On the outside of a cabinet's rear panel, a clear plastic tube shows the level of the coolant. It needs protection from hoses and hands that brush past sideways, and must stay readable from behind the machine.

The tube is upright, 9.53 mm thick, and held by two bulkhead elbows 345 mm apart. Take the elbows' axes as datum. Each has an M14 × 1 thread that passes through the panel to a nut inside, and a round collar 16.5 across that seats on whatever lies under it. The tube's axis is 8.5 mm above that seat. Hose clips reach 17 mm along the tube from each elbow's axis, with ears that stick out 8 mm from the tube's axis.

Allow 100 N sideways over a hand's width of 80 mm. 40 a year; people will see it.

A channel behind the tube, with a side wall on each hand, guards it and leaves the view open. It is folded from 1.5 mm 5052 aluminium and powder coated. The elbows clamp it to the panel through two 14.4 mm holes, so it needs no screws of its own.

It is 20 mm wide outside and 17 inside, which leaves 3.7 mm beside the tube. The walls stand 14 mm from the panel, well past the tube's axis at 10 mm. The tube's front is still 0.8 mm proud, so a blow from straight behind isn't guarded against.

A 100 N push at a wall's edge bends it over 12.5 mm: 1250 N mm over 30 mm³ is 42 MPa.

The walls stop 20 mm short of each elbow's axis, clear of the clips and their ears. There the ends run on flat under the collars, past a 2 mm relief for the bends. The whole is 367 mm long.

The model, in FreeCAD:

```python
"""Level guard.

The origin lies on the panel's face, midway between the elbows' axes; y runs up along the tube, and z away from the panel.
"""

import FreeCAD as App
import Part
from FreeCAD import Vector

BOTH = (-1, 1)
M14_FINE = 14  # thread diameter
DEVICE_PLAY = 0.4  # a panel hole over the barrel in it
LEVEL_LOW = 1183
LEVEL_HIGH = 1528
GUARD_W, GUARD_H, GUARD_T, GUARD_END, GUARD_CUTBACK = 20, 14, 1.5, 11, 31


def block(w, l, h, y=0, z=0):
    """A box centred on x = 0 and on y, standing on z."""
    return Part.makeBox(w, l, h, Vector(-w / 2, y - l / 2, z))


def trough(w, l, h, radius, z=0):
    """A block along y with its two long bottom edges rounded."""
    body = block(w, l, h, z=z)
    bottom = [e for e in body.Edges
              if abs(e.CenterOfMass.y) < 0.01 and abs(e.CenterOfMass.z - z) < 0.01]
    return body.makeFillet(radius, bottom)


length = LEVEL_HIGH - LEVEL_LOW + 2 * GUARD_END
channel = length - 2 * GUARD_CUTBACK

# sheet bent to an inside radius of one thickness
guard = trough(GUARD_W, channel, GUARD_H, 2 * GUARD_T).cut(
    trough(GUARD_W - 2 * GUARD_T, channel + 2, GUARD_H, GUARD_T, z=GUARD_T))

# flat ends under the elbows, past a bend relief
flats = []
for s in BOTH:
    end = block(GUARD_W, GUARD_CUTBACK - 2, GUARD_T, y=s * (length - GUARD_CUTBACK + 2) / 2)
    corners = [e for e in end.Edges if abs(e.CenterOfMass.z - GUARD_T / 2) < 0.01]
    flats.append(end.makeFillet(2, corners))
    # the neck runs from the end of the channel 4 mm into the flat end
    flats.append(block(GUARD_W - 4 * GUARD_T, 6, GUARD_T, y=s * (channel / 2 + 3)))
guard = guard.multiFuse(flats).removeSplitter()

for s in BOTH:
    guard = guard.cut(Part.makeCylinder((M14_FINE + DEVICE_PLAY) / 2, GUARD_T + 2,
                                        Vector(0, s * (LEVEL_HIGH - LEVEL_LOW) / 2, -1)))

result = guard
Part.show(result)
```
